Between a robot's forearm and the hollow reducer that rolls it sits this connecting piece, 60 a year. Take the reducer's output face as zero: the output is 300 mm across, with sixteen M12 threads on a 256 mm circle and a 10 mm locating pin among them. The aluminium forearm seats 20 mm ahead, with a 290 mm bore and sixteen M12 bolts on a 368 mm circle, with a 12 mm locating pin among them. A 90 mm cable tube passes through the middle, its 126 mm flange 30 mm ahead on four M6. A thin cowl, 424 mm inside, is held by sixteen radial M8 screws 33 mm behind zero, where the reducer's 346 mm body, which begins 8 mm behind zero, must turn freely. An emergency stop bends the joint with 20 kN·m and twists it with 6.

Two bolt circles of different size have to meet in a short length, and both must be reached from the front. So the piece is a thick disc with a skirt. The inner screws go in first, through the disc into the reducer, with their heads partly sunk in counterbores; the forearm then covers them.

At 20 kN·m the inner screws see 4 × 20 / (16 × 0.256) = 20 kN each and the outer ones 14. Ductile iron holds the outer bolts in threads 24 mm deep, twice their diameter.

The skirt runs 50 mm back round the reducer's body, about 5 mm clear of its side at the closest, and gives the cowl's radial screws a wall to bite in. The disc's back, left as cast between the seat and the skirt, clears the body's front end by only 2 mm, so each casting is to be gauged there. The skirt's outside is milled true at 423.4 mm, so the cowl slides over.

The shape draws straight from the sand, so a plain pattern makes it. Both ends are milled: a 300 mm seat behind, a 290 mm spigot in front, and O-ring steps at the reducer and the tube.

CAD program (build123d, mm):

```python
"""Forearm hub. x runs back along the roll axis; the reducer's output face, the brief's zero, lies at x = -330."""

import math
from collections import namedtuple
from functools import cache
from build123d import *

STOCK = 3  # on machined faces of castings
LEAD = 1  # lead-in of seats and spigots
CAST_BREAK = 1
BREAK_RUN = 0.5
SLIP = 0.04
WIDE_SLIP = 0.1
CORD, THIN_CORD, SQUEEZED, GLAND_W = 3, 2, 0.8, 1.3  # O-rings, and their glands' depth and width in cords
TOOLING, TOOLING_WELL = 9, (20, 12)  # holes that hold castings on the table, and the well for a screw's head
ZERO_HOLE = (6, 10)  # one in each link of an axis: a two-pin gauge enters both when the axis is at its zero
CLOCK_PIN = (10, 24)
CLOCK_DEPTH = 12
FOREARM_PIN = (12, 30, 15)
TUBE_D = 90
TUBE_SCREW_R = 55
ROLL_OUT = -330
ROLL_BODY = 346
ROLL_CARRIER = 300
ROLL_BOLTS = 16
ROLL_OUT_R = 128
ROLL_ZERO_ANGLE = 56.25
HUB_SKIRT, HUB_STEP, HUB_FRONT, HUB_RING = -280, -350, -360, 202  # the forearm's hub, under the cowl
BAND_R = 215
BAND_SCREW_X = -297
BAND_SCREWS = 16
COWL_T = 3
HUB_D = 2 * (BAND_R - COWL_T) - 0.6
REAR_PILOT = 290
REAR_BOLTS = 16
REAR_BOLT_R = 184
CLEAR = {3: 3.4, 4: 4.5, 5: 5.5, 6: 6.6, 8: 9, 10: 11, 12: 13.5, 16: 17.5, 20: 22}
HIGH = (Align.CENTER, Align.CENTER, Align.MAX)
BACK = (1, 0, 0)
FRONT = (-1, 0, 0)


def polar(r, angle):
    return r * math.cos(math.radians(angle)), r * math.sin(math.radians(angle))


def slip_r(d, play=SLIP):
    return (d - play) / 2


def ring(count, r, start=0.0):
    return [polar(r, start + 360 * k / count) for k in range(count)]


def on(origin, normal):
    """A face's plane. Its own x is the piece's x, or y on faces that look along x."""
    return Plane(origin, x_dir=(0, 1, 0) if abs(normal[0]) == 1 else (1, 0, 0), z_dir=normal)


def seen(plane, points):
    """Points given on the piece's two axes across the plane's normal, in the plane's own terms."""
    k = max(range(3), key=lambda i: abs(tuple(plane.z_dir)[i]))
    local = [plane.to_local_coords(Vector(*p[:k], tuple(plane.origin)[k], *p[k:])) for p in points]
    return [(p.X, p.Y) for p in local]


def joined(arcs):
    """A face from (start, heading, end) arcs with straight lines between them."""
    edges = []
    for (start, heading, end), (following, _, _) in zip(arcs, arcs[1:] + arcs[:1]):
        if (end - start).length > 1e-6:
            edges.append(Edge.make_tangent_arc(start, heading, end))
        edges.append(Edge.make_line(end, following))
    return Face(Wire(edges))


def rounded(corners, radius=0):
    """A polygon whose corners (x, y) or (x, y, radius) are rounded."""
    points, arcs = [Vector(c[0], c[1]) for c in corners], []
    for k, corner in enumerate(corners):
        a, b = (points[k - 1] - points[k]).normalized(), (points[(k + 1) % len(points)] - points[k]).normalized()
        reach = (corner[2] if len(corner) > 2 else radius) / math.tan(math.radians(a.get_angle(b)) / 2)
        arcs.append((points[k] + a * reach, -a, points[k] + b * reach))
    return joined(arcs)


def oblong(x0, x1, y0, y1, radius=0):
    return rounded([(x0, y0), (x1, y0), (x1, y1), (x0, y1)], radius)


def turned(profile, plane=Plane.XY):
    """A profile of (radius, height) or (radius, height, corner radius), revolved about the plane's normal."""
    with BuildPart() as part:
        revolve(Plane(plane.origin, plane.x_dir, -plane.y_dir) * rounded(profile), Axis(plane.origin, plane.z_dir))
    return part.part


def tube(bore, outside, a, b, plane=Plane.XY):
    return turned([(bore / 2, a), (outside / 2, a), (outside / 2, b), (bore / 2, b)], plane)


PAD_CORNER, HEADROOM, OVERRUN = 10, 9, 3
Facing = namedtuple("Facing", "plane outer inner", defaults=[0])
Pad = namedtuple("Pad", "plane length width over", defaults=[HEADROOM])
Bore = namedtuple("Bore", "plane d depth cored lead", defaults=[0, LEAD])
Spigot = namedtuple("Spigot", "plane d height around lead", defaults=[LEAD])
Slot = namedtuple("Slot", "plane width depth length")  # along the plane's y, open at both ends
Undercut = namedtuple("Undercut", "plane outer inner cutter")  # the back of a flange, where bolt heads bear; cutter: a disc's diameter, width and neck
Holes = namedtuple("Holes", "plane spots d depth kind well pitch lead", defaults=["drill", None, None, 0])  # kind: drill, tap, ream, sink or hold; well: counterbore (d, depth); lead: chamfer at the mouth
Rim = namedtuple("Rim", "plane d size", defaults=[CAST_BREAK])  # the chamfer round a round face
Border = namedtuple("Border", "plane outline size inside", defaults=[CAST_BREAK, False])  # the chamfer round any other face, or inside a pocket's mouth


def mouth_d(holes):
    return holes.well[0] if holes.well else holes.d


def border_path(cut):
    """The way of the chamfer cutter's point."""
    return cut.outline.outer_wire().offset_2d(-BREAK_RUN if cut.inside else BREAK_RUN, Kind.INTERSECTION)


def border_chip(cut):
    depth = cut.size + BREAK_RUN
    floor = cut.plane.offset(-depth) * Face(border_path(cut))
    with BuildPart() as chip:
        if not cut.inside:
            extrude(floor, amount=depth, dir=cut.plane.z_dir)
        extrude(floor, amount=depth, dir=cut.plane.z_dir, taper=-45 if cut.inside else 45, mode=Mode.ADD if cut.inside else Mode.SUBTRACT)
    return chip.part


def machine(cuts):
    """Cuts the features into the part that is being built."""
    for cut in cuts.values():
        if isinstance(cut, Facing):
            r = max(cut.inner / 2 - OVERRUN, 0)
            add(turned([(r, 0), (cut.outer / 2, 0), (cut.outer / 2, HEADROOM), (r, HEADROOM)], cut.plane), mode=Mode.SUBTRACT)
        elif isinstance(cut, Pad):
            extrude(cut.plane * oblong(-cut.length / 2, cut.length / 2, -cut.width / 2, cut.width / 2, PAD_CORNER), amount=cut.over, dir=cut.plane.z_dir, mode=Mode.SUBTRACT)
        elif isinstance(cut, Slot):
            with Locations(cut.plane):
                Box(cut.width, cut.length, cut.depth, align=HIGH, mode=Mode.SUBTRACT)
        elif isinstance(cut, Undercut):
            add(tube(cut.inner, cut.outer, 0, cut.cutter[1], cut.plane), mode=Mode.SUBTRACT)
        elif isinstance(cut, Bore):
            r = cut.d / 2
            mouth = [(r, -cut.lead), (r + cut.lead, 0)] if cut.lead else [(r, 0)]
            add(turned([(0, -cut.depth), (r, -cut.depth), *mouth, (0, 0)], cut.plane), mode=Mode.SUBTRACT)
        elif isinstance(cut, Spigot):
            r = cut.d / 2
            add(turned([(r, -cut.height), (cut.around / 2, -cut.height), (cut.around / 2, HEADROOM), (r - cut.lead, HEADROOM), (r - cut.lead, 0), (r, -cut.lead)], cut.plane), mode=Mode.SUBTRACT)
        elif isinstance(cut, Rim):
            r = cut.d / 2
            add(turned([(r - cut.size, 0), (r + BREAK_RUN, -cut.size - BREAK_RUN), (r + BREAK_RUN, 0)], cut.plane), mode=Mode.SUBTRACT)
        elif isinstance(cut, Border):
            add(border_chip(cut), mode=Mode.SUBTRACT)
        else:
            with Locations(*places(cut)):
                Cylinder(cut.d / 2, cut.depth, align=HIGH, mode=Mode.SUBTRACT)
                if cut.lead:
                    Cone(mouth_d(cut) / 2 - BREAK_RUN, mouth_d(cut) / 2 + cut.lead, cut.lead + BREAK_RUN, align=HIGH, mode=Mode.SUBTRACT)
                if cut.kind == "sink":
                    Cone(cut.d / 2, cut.well / 2, (cut.well - cut.d) / 2, align=HIGH, mode=Mode.SUBTRACT)
                elif cut.well:
                    Cylinder(cut.well[0] / 2, cut.well[1], align=HIGH, mode=Mode.SUBTRACT)
                if cut.kind == "hold":
                    with Locations((0, 0, -cut.well[1])):
                        Cone(1, cut.well[0] / 2, 0.6 * (cut.well[0] / 2 - 1), align=HIGH, mode=Mode.SUBTRACT)


def places(holes, lift=0.0, frame=Location()):
    """Where the screws of these holes stand, their heads lifted from the plane."""
    return [frame * holes.plane.location * Pos(x, y, lift) for x, y in holes.spots]


def holes_at(origin, normal, points, *sizes, **more):
    plane = on(origin, normal)
    return Holes(plane, seen(plane, points), *sizes, **more)


def gland(plane, d, cord):
    """A step round a pilot; the flange that closes it squeezes the O-ring by a fifth."""
    return Bore(plane, round(d + 2 * GLAND_W * cord, 1), SQUEEZED * cord, d, 0)


def zero_hole(mouth, way):
    return Holes(Plane(mouth, z_dir=way), [(0, 0)], *ZERO_HOLE, "ream")


def clock_hole(plane, spot):
    return Holes(plane, [spot], CLOCK_PIN[0], CLOCK_DEPTH, "ream")


ROLL_ZERO, ROLL_CLOCK = Vector(0, *polar(1, ROLL_ZERO_ANGLE)), polar(ROLL_OUT_R, 180 / ROLL_BOLTS)


def radial(r, k):
    way = Vector(0, *polar(1, 360 * k / BAND_SCREWS))
    return Plane(Vector(BAND_SCREW_X, 0, 0) + way * r, x_dir=BACK, z_dir=way)


REAR_SPOTS, REAR_DOWEL = ring(REAR_BOLTS, REAR_BOLT_R), [polar(REAR_BOLT_R, 180 / REAR_BOLTS)]
HUB_BACK, HUB_NOSE, HUB_FACE = on((HUB_SKIRT, 0, 0), BACK), on((HUB_FRONT, 0, 0), FRONT), on((HUB_STEP, 0, 0), FRONT)
DRUM_CUTS = {
    "tooling holes": Holes(HUB_FACE.offset(STOCK), ring(4, 163, 45 - 180 / REAR_BOLTS), TOOLING, 32, "hold", TOOLING_WELL),
    "skirt end": Facing(HUB_BACK, HUB_D + 20, 386),
    "carrier seat": Bore(on((ROLL_OUT + 6, 0, 0), BACK), ROLL_CARRIER, 6, 196),
    "carrier seat gland": Bore(on((ROLL_OUT, 0, 0), BACK), HUB_RING + 2 * CORD, SQUEEZED * CORD, 188, 0),  # open inward; its wall centres the O-ring
    "carrier dowel": clock_hole(on((ROLL_OUT, 0, 0), BACK), ROLL_CLOCK),
    "nose": Facing(HUB_NOSE, REAR_PILOT + 12, TUBE_D - 2 * STOCK),
    "nose pilot": Spigot(HUB_NOSE, 2 * slip_r(REAR_PILOT, WIDE_SLIP), HUB_STEP - HUB_FRONT, REAR_PILOT + 40),
    "forearm face": Facing(HUB_FACE, HUB_D + 12, REAR_PILOT + 40),
    "outside": Spigot(HUB_FACE, HUB_D, HUB_SKIRT - HUB_STEP + 1, HUB_D + 36),
    "tube seat": Bore(HUB_NOSE, TUBE_D + 0.1, ROLL_OUT - HUB_FRONT - 1, TUBE_D - 2 * STOCK, 0),
    "tube gland": gland(HUB_NOSE, TUBE_D, THIN_CORD),
    "tube screws": Holes(HUB_NOSE, ring(4, TUBE_SCREW_R, 45), 6, 13, "tap"),
    "carrier bolts": Holes(HUB_NOSE, ring(ROLL_BOLTS, ROLL_OUT_R), CLEAR[12], ROLL_OUT - HUB_FRONT + 5, well=(20, 5)),
    "forearm bolts": Holes(HUB_FACE, REAR_SPOTS, 12, 24, "tap"),
    "forearm dowel": holes_at(HUB_FACE.origin, FRONT, REAR_DOWEL, FOREARM_PIN[0], FOREARM_PIN[2], "ream"),
    "zero hole": zero_hole(Vector(BAND_SCREW_X, 0, 0) + ROLL_ZERO * HUB_D / 2, ROLL_ZERO),
    **{f"band screw {k + 1}": Holes(radial(HUB_D / 2, k), [(0, 0)], 8, 15, "tap") for k in range(BAND_SCREWS)},
}


@cache
def forearm_hub_casting():
    r, skirt, step, nose, bore = HUB_D / 2 + STOCK, HUB_SKIRT + STOCK, HUB_STEP - STOCK, HUB_FRONT - STOCK, TUBE_D / 2 - STOCK
    return turned([(bore, nose), (REAR_PILOT / 2 + STOCK - 0.3, nose), (REAR_PILOT / 2 + STOCK, step), (r, step), (r - 1.6, skirt), (196, skirt), (ROLL_BODY / 2 + 5, ROLL_OUT + 6, 4),
                   (ROLL_CARRIER / 2 - STOCK, ROLL_OUT + 6), (ROLL_CARRIER / 2 - STOCK - 0.2, ROLL_OUT + STOCK), (98, ROLL_OUT + STOCK), (97, ROLL_OUT - 3), (bore, ROLL_OUT - 3), (bore - 0.6, step)], on((0, 0, 0), BACK))


blank = forearm_hub_casting()
cuts = DRUM_CUTS

with BuildPart() as part:
    add(blank)
    machine(cuts)

result = part.part
```
